This part of a robot's welded chest carries one arm, in a dry lab; four are needed a year. Measure from the arm's axis, x up and y toward the chest's front edge. The arm's flat foot takes M10 screws at x ±115, y ±125 and M5 screws at y 143, x ±16, ±48 and ±80; all of them reach 10 mm past the foot. A connector flange 50.8 mm square with 4 mm corner radii sits on the back of the foot, on the axis, with its plug behind. The foot's face lies 160 mm from the point where this arm's axis crosses that of the second arm, which is mounted square to it. Behind, the part is welded to two level 6 mm steel shelves whose outer faces are 276 mm apart. The arm loads the joint with up to 240 Nm of tipping.

The part has to join a weldment and hold threads, so it is mild steel plate, laser-cut, then drilled and tapped. At 10 mm thick it gives the M10 screws one diameter of thread. Tipping pulls each upper or lower screw with about 240 / 0.23 / 2 = 520 N, which is little for M10.

The height is 276 mm, flush with the outer faces of the shelves. The width is 300 mm: the back face lies 150 mm from the crossing point, so the back edges of the two plates just meet at the front. The M5 row then sits 7 mm from that edge.

The connector flange measures 68.5 mm over its rounded corners, so a 70 mm hole lets it through. All threads go right through the plate.

The model, in FreeCAD:

```python
"""Chest plate."""

import FreeCAD as App
import Part
from FreeCAD import Vector

CHEST_OUT = 160
CHEST_H = 276
CHEST_T = 10
CHEST_W = 2 * (CHEST_OUT - CHEST_T)
CHEST_PORT = 70
ARM_BOLTS = (230, 250)  # four M10
PROW_SCREWS, PROW_PITCH, PROW_Y = 6, 32, 143  # a row of M5 down each arm's front edge


def corners_of(width, depth):
    return [Vector(i * width / 2, j * depth / 2, 0) for i in (-1, 1) for j in (-1, 1)]


def through(spots, d, depth):
    return [Part.makeCylinder(d / 2, depth, spot) for spot in spots]


PROW_SPOTS = [Vector((k - (PROW_SCREWS - 1) / 2) * PROW_PITCH, PROW_Y, 0) for k in range(PROW_SCREWS)]

part = Part.makeBox(CHEST_H, CHEST_W, CHEST_T, Vector(-CHEST_H / 2, -CHEST_W / 2, 0))
part = part.cut(Part.makeCylinder(CHEST_PORT / 2, CHEST_T))
part = part.cut(through(corners_of(*ARM_BOLTS), 10, CHEST_T))  # tapped M10
part = part.cut(through(PROW_SPOTS, 5, CHEST_T))  # tapped M5

result = part
Part.show(result)
```
